In a prosthetic finger this link ties the fingertip segment to the knuckle, so that the tip curls as the finger closes. It is also the finger's visible back. Datum: lower pin, finger open, mm.

- Lower pin: 3 mm, through a housing 12.4 wide that stands between the link's sides. Behind the knuckle, from 5.0 below this pin, the housing widens to 16.
- Upper pin: 3 mm, 36.6 from the lower, through a bone 9.8 wide. The tip's hood, also 9.8 wide, passes between the sides there. The bone's shoulder, 12.6 wide, wraps the link's end at a radius of 4.4 from this pin.
- Both pins: 90° countersunk heads on the thumb's side, in 4.5 countersinks.
- Knuckle: 16 wide, 5 in radius, its axle 7 toward the palm and 9.5 below the lower pin. The link swings 93° past it; in a fist the line between the pins runs 7.0 from that axle.
- Finger pad, silicone, on the palm side of the arms: in a fist its corners come within 0.6 of the line between the pins, 27 along it from the lower.
- A return spring round the lower pin pushes the link outward from inside its back.
- Neighbouring fingers are 19.6 apart.
- Pull between the pins: 860 N at worst.
- Sweat, knocks. 600 a year.

In a fist a straight bar between the pins would have only 7.0 − 5 = 2.0 mm on its palm side before it met the knuckle, and 0.6 mm before it met the finger pad. The arms are therefore bowed toward the back, and the pull bends them as well as stretching them.

Each arm is 1.75 mm thick. I estimate 300 MPa in the arms and 500 MPa at the root's inner corner, still to be tested, which calls for 420 stainless hardened to 34 HRC.

The root is a channel with sides about 1.55 mm thick and a 1.6 mm roof, which joins both sides and gives the spring its seat. The roof stops 18 mm up, so that the tip's hood can pass between the arms. Outside, the link narrows from 16 to 13.8 mm.

Thin tapering walls in hard steel suit investment casting, and 600 a year repay the wax die. The pin holes are drilled in line and ground after hardening.

The model, in build123d:

```python
"""Proximal frame. Origin on the lower pin, z toward the upper pin, +y toward the finger's back, -x toward the thumb's side.
In the open finger this z leans 14 degrees toward the palm."""

import math
from build123d import *

PIN_D = 3
PIN_HEAD_D = 4.5
END_RECESS = (4.8, 0.6)
KNUCKLE_W = 16
HOUSING_W = 12.4
FRAME_PIVOT = (7, 9.5)
LEVER_L = 37
LEVER_TILT = 11
CRANK_L = 10.5
CRANK_TILT = 88
FRAME_TIP_W = 13.8
FRAME_PLAY = 0.25
BONE_W = 9.8
ROOF_END = 18
FRAME_EDGE_R = 0.8


def lean(length, angle, start=(0, 0)):
    """The (y, z) that lies at a length from start, leaning from z toward -y."""
    return start[0] - length * math.sin(math.radians(angle)), start[1] + length * math.cos(math.radians(angle))


def rounded(corners):
    """A polygon through corners (x, y, radius)."""
    face = Face(Wire.make_polygon([(x, y, 0) for x, y, _ in corners]))
    for x, y, radius in corners:
        if radius:
            face = face.fillet_2d(radius, [face.vertices().sort_by_distance((x, y, 0))[0]])
    return face if face.normal_at().Z > 0 else -face


def turned(profile, at=(0, 0, 0), way=(0, 0, 1)):
    """The solid of a profile (radius, depth) about an axis."""
    face = Face(Wire.make_polygon([(r, 0, z) for r, z in profile]))
    return Solid.revolve(face, 360, Axis.Z).moved(Plane(at, z_dir=way).location)


def bore(at, way, *steps, sink=0, point=180):
    """Cuts a hole in steps (diameter, depth) from its mouth, with a 90 degree countersink and the angle of the drill's point."""
    first = steps[0][0]
    profile, depth = [(0, 0)] + ([(sink / 2, 0)] if sink else []), max(sink - first, 0) / 2
    for d, end in steps:
        profile, depth = profile + [(d / 2, depth), (d / 2, end)], end
    add(turned(profile + [(0, depth + steps[-1][0] / 2 * math.tan(math.radians(90 - point / 2)))], at, way), mode=Mode.SUBTRACT)


def facing(at, way, across=None):
    """The place of a piece whose own z points that way."""
    return Plane(at, x_dir=across, z_dir=way).location


MIDDLE_PIVOT = lean(LEVER_L, LEVER_TILT)
LINK_PIVOT = lean(CRANK_L, CRANK_TILT, MIDDLE_PIVOT)
FRAME_L = math.dist(FRAME_PIVOT, LINK_PIVOT)
FRAME_BACK, FRAME_WALL, FRAME_TAPER = 11.2, 1.6, (10, 24)


def pin_hole(y, z, width, recessed=False):
    """A fitted hole across a fork, countersunk for the pin's head."""
    bore((-width / 2, y, z), (1, 0, 0), (PIN_D, width), sink=PIN_HEAD_D)
    if recessed:
        bore((width / 2, y, z), (-1, 0, 0), END_RECESS)


def slot(width, z0, z1, floor, radius, depth):
    """Cuts a slot along y, from its floor outward by a signed depth."""
    with BuildSketch(Plane.XZ.offset(-floor)) as outline:
        with Locations((0, (z0 + z1) / 2)):
            if radius < width / 2:
                RectangleRounded(width, z1 - z0, radius)
            else:
                SlotOverall(z1 - z0, width, rotation=90)
    extrude(outline.sketch, depth, dir=(0, 1, 0), mode=Mode.SUBTRACT)


def frame_channel(root, tip, inset):
    """A roofed channel that narrows from the knuckle's width to the tip's."""
    def section(z, width, back):
        facet = 3.6 - 0.3 * inset
        half = [(width / 2, -8, 0), (width / 2, back - inset - facet, 2.5 - inset), (width / 2 - facet, back - inset, 2.5 - inset)]
        return rounded(half + [(-x, y, r) for x, y, r in half[::-1]]).outer_wire().moved(Pos(0, 0, z))

    return Solid.make_loft([section(-6 - inset, root, FRAME_BACK), section(FRAME_TAPER[0], root, FRAME_BACK), section(FRAME_TAPER[1], tip, FRAME_BACK - 1.8),
                            section(43 + inset, tip, FRAME_BACK - 1.8)], ruled=True)


def frame_room():
    return frame_channel(HOUSING_W + 2 * FRAME_PLAY, BONE_W + 2 * FRAME_PLAY, FRAME_WALL)


def frame_casting():
    with BuildPart() as frame:
        with BuildSketch(Plane.YZ):
            add(rounded([(-4.3, -4.3, 4.2), (2.5, -4.3, 4.2), (6.5, 0, 5), (12, 1.5, 1), (12, 17, 1), (7.5, 27, 20), (2.4, FRAME_L + 4.9, 3.5),
                         (-4.9, FRAME_L + 1.7, 3.5), (1.9, 22, 18), (3.6, 6.5, 4), (-4.3, 3, 4.2)]))
        extrude(amount=KNUCKLE_W, both=True)
        with BuildSketch(Plane.XZ):
            half = [(KNUCKLE_W / 2, -6, 0), (KNUCKLE_W / 2, FRAME_TAPER[0], 20), (FRAME_TIP_W / 2, FRAME_TAPER[1], 20), (FRAME_TIP_W / 2, 43, 0)]
            add(rounded(half + [(-x, z, r) for x, z, r in half[::-1]]))
        extrude(amount=15, both=True, mode=Mode.INTERSECT)
        fillet(frame.faces().filter_by(lambda face: abs(face.normal_at().X) > 0.9).edges(), FRAME_EDGE_R)
        add(frame_channel(KNUCKLE_W + 0.1, FRAME_TIP_W + 0.1, 0), mode=Mode.INTERSECT)
        add(frame_room(), mode=Mode.SUBTRACT)
        slot(BONE_W + 2 * FRAME_PLAY + 0.02, ROOF_END, 50, 15, 2.5, -20)  # the roof ends, and two arms go on
        with BuildPart(mode=Mode.PRIVATE) as scoop:
            with BuildSketch(Plane.XZ):
                Ellipse(4.5, 15)
                split(bisect_by=Plane.YZ)
            revolve(axis=Axis.Z)
        for side in (-1, 1):  # an oval hollow in each facet
            add(facing((side * 9, 12.15, 9.5), (-side * 0.04, -0.06, 1), (0, 1, 0.06)) * scoop.part, mode=Mode.SUBTRACT)
    return frame.part


with BuildPart() as frame:
    add(frame_casting())
    pin_hole(0, 0, KNUCKLE_W)
    pin_hole(0, FRAME_L, FRAME_TIP_W)

result = frame.part
```
